- Two of these sit side by side on top of a robotic mower. Water that bridges them closes a small sensing current, and the machine goes home.
- Each passes through a 3.12 mm hole in a plastic roof. With the boss below, the hole is 7 mm deep. The hole centres are 14 mm apart.
- Above the roof: a surface that raindrops find, with a clear dry gap to its twin.
- Below the boss: a thin lead has to be attached.
- No water may pass along the hole.
- Outdoors for years, always slightly live when wet. No mechanical load beyond a wiping hand.
- 40,000 a year.

This is a small rivet-shaped pin: a wide head for the rain, a plain shank for the hole and the lead. Wire headed cold gives that shape without waste, and 40,000 a year keep the tool busy. Stainless 304 stays clean in rain and heads well. A steady direct current would still eat at the positive pin, so the sensing current must change direction regularly.

The head is 6 mm across and 1.8 mm high. At 14 mm between centres, 8 mm of dry roof remains between the two heads, so a single small drop does not bridge them but a wet roof does. The head's upper edge is bevelled, so a cloth slides over it.

The shank is 3 mm thick, which leaves 0.06 mm all round for adhesive. The glue both holds the pin and seals the hole. At 11 mm long, the shank stands 4 mm out of the boss, which leaves room to attach a lead. A small chamfer at its end helps it into the hole.

CAD program (build123d, mm):

```python
"""Rain electrode."""

import math
from build123d import *

PIN_D = 3


def outline(points, axis="z", at=0):
    """A closed wire square to an axis, through (u, v) or (u, v, corner radius): x, y for z; x, z for y; y, z for x."""
    put = {"z": lambda p: Vector(p[0], p[1], at), "y": lambda p: Vector(p[0], at, p[1]), "x": lambda p: Vector(at, p[0], p[1])}[axis]
    turns = []
    for before, here, after in zip(points[-1:] + points[:-1], points, points[1:] + points[:1]):
        corner = put(here)
        if len(here) < 3 or not here[2]:
            turns.append([corner])
            continue
        a, b = (put(before) - corner).normalized(), (put(after) - corner).normalized()
        half = math.radians(a.get_angle(b)) / 2
        reach = here[2] / math.tan(half)
        turns.append([corner + a * reach, corner + (a + b).normalized() * (here[2] / math.sin(half) - here[2]), corner + b * reach])
    edges = []
    for turn, following in zip(turns, turns[1:] + turns[:1]):
        if len(turn) == 3:
            edges.append(Edge.make_three_point_arc(*turn))
        edges.append(Edge.make_line(turn[-1], following[0]))
    return Wire(edges)


def electrode_profile():
    r = PIN_D / 2
    return [(0, -11), (r - 0.3, -11), (r, -10.7), (r, 0), (3, 0), (3, 1.2), (2.4, 1.8), (0, 1.8)]


profile = electrode_profile()

with BuildPart() as piece:
    with BuildSketch(Plane.XZ):
        add(Face(outline(profile)))
    revolve(axis=Axis.Z)

result = piece.part
```
